This gear takes the drive from a motor's pinion into a gear unit. Positions run from the face of the bearing's inner ring toward the motor.

- Pinion: 22 teeth, normal module 1, 20° pressure angle, 25° right-hand helix, from 0 to 16 mm, at centres of 46.3 mm. Ratio 2.82.
- The pinion, its teeth pointed at their leading end, slides in from the motor's side, unseen, and must find its gaps.
- Shaft: 16.02 mm, ending at 14 mm, with a key 5 × 5 × 12 mm sunk 3 mm. An end washer 24 mm across clamps the wheel at 15 mm with 8 kN.
- The bearing's housing stands at −2 mm, and the oil room's floor is 39 mm from the axis.
- The wheel enters through an 80 mm round opening.
- Peak torque 15.5 Nm, 497 rpm, splashed with oil.
- 5,000 each year.

With 62 teeth the wheel is 70.4 mm across. It goes through the 80 mm opening and clears the floor by about 4 mm. The toothed part is 14 mm wide, from 1 to 15 mm, so the pinion overlaps it by 1 mm at each end. On the bearing side a 26 mm boss stands out 1 mm. Only this boss touches the inner ring, and the rim runs 3 mm clear of the bearing's housing.

I use 16MnCr5, drop-forged with recesses 3 mm deep that leave an 8 mm web. The teeth are hobbed and case-hardened, and the bore is ground for its light press fit.

The helix pushes sideways with 211 N at a 34.2 mm radius, a tilt of 7.2 Nm. The broad hub, clamped end to end, takes that better than the short fit alone. On the motor's side a vee is milled through every gap. Each tooth there ends in a ridge, and the pinion's teeth slide off it into the gaps.

The model, in build123d:

```python
"""First wheel. Its own z runs along the shaft toward the motor; the face of the bearing's inner ring lies at z = 92."""

import math
from build123d import *

PRESSURE_ANGLE = 20
INPUT_MODULE, INPUT_TEETH, INPUT_HELIX, INPUT_BACKLASH = 1, (22, 62), 25, 0.05
POINT_DEPTH, POINT_SLOPE = 1.7, 20  # of the vee notches that point the input pair's teeth where they slide into mesh
LEAD_IN = 0.5
FIRST_KEY = (5, 5, 12, 3, 2.3)
FIRST_SEAT, FIRST_WHEEL_X, FIRST_HUB_D, FIRST_HUB, FIRST_RIM_D, FIRST_WEB = 16, (93, 107), 28, 1, 58, 8
UP = (Align.CENTER, Align.CENTER, Align.MIN)
SIDES = (-1, 1)


def tan(degrees):
    return math.tan(math.radians(degrees))


def polar(radius, degrees):
    return radius * math.cos(math.radians(degrees)), radius * math.sin(math.radians(degrees))


def outline(points, plane=Plane.XY):
    """A polygon; a third number rounds that corner."""
    with BuildSketch() as sketch:
        Polygon(*[p[:2] for p in points], align=None)
        for x, y, radius in (p for p in points if len(p) == 3):
            fillet(sketch.vertices().sort_by_distance((x, y, 0))[0], radius)
    return plane * sketch.sketch


def turned(points):
    """The body of revolution about z of a half section given as radius and height."""
    with BuildPart() as body:
        revolve(outline(points, Plane.XZ), Axis.Z)
    return body.part


class Helical:
    """An involute helical gear whose teeth run over `span` along its own z; at the span's start a tooth stands on +x.

    The flanks are hobbed and hardened but not ground, for want of a gear grinder"""

    def __init__(self, module, teeth, helix, shift, backlash, span):
        self.module, self.teeth, self.helix, self.shift, self.backlash, self.span = module, teeth, helix, shift, backlash, span
        self.pitch_r = module * teeth / 2 / math.cos(math.radians(helix))
        self.tip_r, self.root_r = self.pitch_r + module * (1 + shift), self.pitch_r - module * (1.25 - shift)

    def twist(self, z):
        return math.degrees((z - self.span[0]) * tan(self.helix) / self.pitch_r)

    def half_tooth(self, radius):
        pressure = math.atan(tan(PRESSURE_ANGLE) / math.cos(math.radians(self.helix)))
        here = math.acos(min(1, self.pitch_r * math.cos(pressure) / radius))
        at_pitch = (math.pi / 2 + 2 * self.shift * tan(PRESSURE_ANGLE) - self.backlash / self.module) / self.teeth
        return math.degrees(at_pitch + math.tan(pressure) - pressure - math.tan(here) + here)

    def solid(self):
        radii = [self.root_r + (self.tip_r - self.root_r) * k / 6 for k in range(7)]
        step, edges = 360 / self.teeth, []
        for k in range(self.teeth):
            rising, falling = ([polar(r, k * step + side * self.half_tooth(r)) for r in radii] for side in SIDES)
            edges += [Edge.make_spline(rising), Edge.make_three_point_arc(rising[-1], polar(self.tip_r, k * step), falling[-1]), Edge.make_spline(falling[::-1]),
                      Edge.make_line(falling[0], polar(self.root_r, (k + 1) * step - self.half_tooth(self.root_r)))]
        start, end = self.span
        return Pos(0, 0, start) * Solid.extrude_linear_with_rotation(Face(Wire(edges)), (0, 0, 0), (0, 0, end - start), self.twist(end))

    def notch_path(self):
        """Radius and depth under the end face at which a 90 degree cutter's point starts and ends its way through a gap."""
        inner, run = self.pitch_r - self.module, 2 * self.module + 2 * POINT_DEPTH
        return (inner + run, POINT_DEPTH + run * tan(POINT_SLOPE)), (inner, POINT_DEPTH)

    def gap_angles(self, z):
        return [self.twist(z) + 360 * (k + 0.5) / self.teeth for k in range(self.teeth)]

    def notches(self, face):
        """A vee through each gap at this end face; between them each tooth ends in a ridge that falls back to its tip."""
        (outer, deep), (inner, shallow) = self.notch_path()
        point, high = Vector(inner, 0, -shallow), deep + 0.1
        with BuildPart() as notch:
            with Locations(point):
                Cone(0, high, high, align=UP)
            split(bisect_by=Plane(point, z_dir=(-1, 0, -tan(POINT_SLOPE))))
            way = Vector(outer, 0, -deep) - point
            extrude(notch.faces().filter_by(GeomType.PLANE).sort_by(Axis.Z)[0], way.length, way.normalized())
        return [Rot(0, 0, angle) * Pos(0, 0, face) * Rot(180 * (face == self.span[0]), 0, 0) * notch.part for angle in self.gap_angles(face)]


FIRST_WHEEL = Helical(INPUT_MODULE, INPUT_TEETH[1], -INPUT_HELIX, 0, INPUT_BACKLASH, FIRST_WHEEL_X)


def keyed_bore(d, wide, reach, span):
    """A chamfered bore with its broached keyway on +x."""
    start, end = span
    with BuildPart() as bore:
        add(turned([(0, start), (d / 2 + LEAD_IN, start), (d / 2, start + LEAD_IN), (d / 2, end - LEAD_IN), (d / 2 + LEAD_IN, end), (0, end)]))
        with Locations((reach / 2, 0, start)):
            Box(reach, wide, end - start, align=UP)
    return bore.part


def dish(hub_d, rim_d, face, floor):
    """The forged recess between a wheel's hub and rim."""
    lean = abs(face - floor) * tan(10)
    return [(hub_d / 2, face), (hub_d / 2 + lean, floor, 3), (rim_d / 2 - lean, floor, 3), (rim_d / 2, face)]


def wheel_dishes(gear, hub_d, rim_d, web):
    middle = sum(gear.span) / 2
    return [dish(hub_d, rim_d, face, middle + side * web / 2) for face, side in zip(gear.span, SIDES)]


start, end = FIRST_WHEEL_X
with BuildPart() as wheel:
    add(FIRST_WHEEL.solid())
    add(FIRST_WHEEL.notches(end), mode=Mode.SUBTRACT)
    with Locations((0, 0, start - FIRST_HUB)):
        Cylinder(FIRST_HUB_D / 2 - 1, FIRST_HUB, align=UP)
    for recess in wheel_dishes(FIRST_WHEEL, FIRST_HUB_D, FIRST_RIM_D, FIRST_WEB):
        add(turned(recess), mode=Mode.SUBTRACT)
    add(keyed_bore(FIRST_SEAT, FIRST_KEY[0], FIRST_SEAT / 2 + FIRST_KEY[4], (start - FIRST_HUB, end)), mode=Mode.SUBTRACT)

result = wheel.part
```
